A hoe hangs on the tractor's two lower links, and this pin joins one of them to the frame. The link's ball, category 2 to ISO 730, needs a 28 mm pin. Measured inward from the outside of the frame, an outer plate lies at 0 to 15 mm, the ball's gap at 15 to 77.5 mm and an inner plate at 77.5 to 92.5 mm; both plates have 28.7 mm holes. Over bumps the ball pulls with 17 kN. The driver fits the pin by hand from outside and secures it with a common 10 mm linch pin, whose head is 16 mm across. It sees mud, grease and winter storage. Yearly quantity: 120.

With a plate on each side, the pin is a short beam and not a cantilever. Between the plates' middles it spans 77.5 mm. With the pull in the centre, 17,000 × 77.5 / 4 = 329 N m, and on a 28 mm pin that is 153 MPa. Heat-treated 42CrMo4 carries this with a wide margin and resists wear from the ball.

It is turned from bar with a head 40 mm across and 8 mm thick, which can't pass the outer plate. The shank is 116.5 mm long, 24 mm more than the plates need. A 10.5 mm cross hole takes the linch pin. Its near edge lies 4.75 mm past the inner plate and its middle 10 mm. The linch pin's head reaches 8 mm from its middle, so with the hole at 8 mm it would just touch the plate, and on a frame that is welded slightly wide it wouldn't go in. The other 2 mm keep the head clear, and still leave little end play.

Chamfers of 2 mm help the pin find ball and holes. It is zinc plated, since paint would rub off.

The part in FreeCAD (millimetres):

```python
"""Lower pin. It runs up z from the outside of its head; the outside of the frame is at z = 8."""

import FreeCAD as App
import Part
from FreeCAD import Vector

PIN_EDGE = 2
FRAME_HALF, END_T = 475, 15
HITCH_SPAN = 825
LOW_PIN_D = 28
PIN_HEAD = (40, 8)
PIN_NOSE = 24
LINCH_D = 10
Y = Vector(0, 1, 0)
LOW_PIN = (PIN_HEAD, (LOW_PIN_D, FRAME_HALF + 2 * END_T - HITCH_SPAN / 2 + PIN_NOSE))


def length_of(steps):
    return sum(length for _, length in steps)


def contour(steps, edge):
    """Radius and height along a turned outside, with both ends chamfered."""
    points, z = [], 0
    for d, length in steps:
        points += [(d / 2, z), (d / 2, z + length)]
        z += length
    first, last = (min(edge, step[1] / 4) for step in (steps[0], steps[-1]))
    (r0, _), (r1, _) = points[0], points[-1]
    return [(r0 - first, 0), (r0, first), *points[1:-1], (r1, z - last), (r1 - last, z)]


def half(*corners):
    """Half a section through the z axis, to revolve."""
    points = [Vector(r, 0, z) for r, z in corners]
    return Part.Face(Part.makePolygon(points + points[:1]))


def turned(steps, edge):
    return half((0, 0), *contour(steps, edge), (0, length_of(steps)))


def through(at, axis, d, length):
    return Part.makeCylinder(d / 2, length, at - axis * (length / 2), axis)


def linch_hole(steps):
    return length_of(steps) - PIN_NOSE + 10  # the linch pin's head reaches 8, and clears the plate by 2


steps = LOW_PIN

part = turned(steps, edge=PIN_EDGE).revolve(Vector(0, 0, 0), Vector(0, 0, 1), 360)
part = part.cut(through(Vector(0, 0, linch_hole(steps)), Y, LINCH_D + 0.5, PIN_HEAD[0]))

result = part.removeSplitter()
Part.show(result)
```
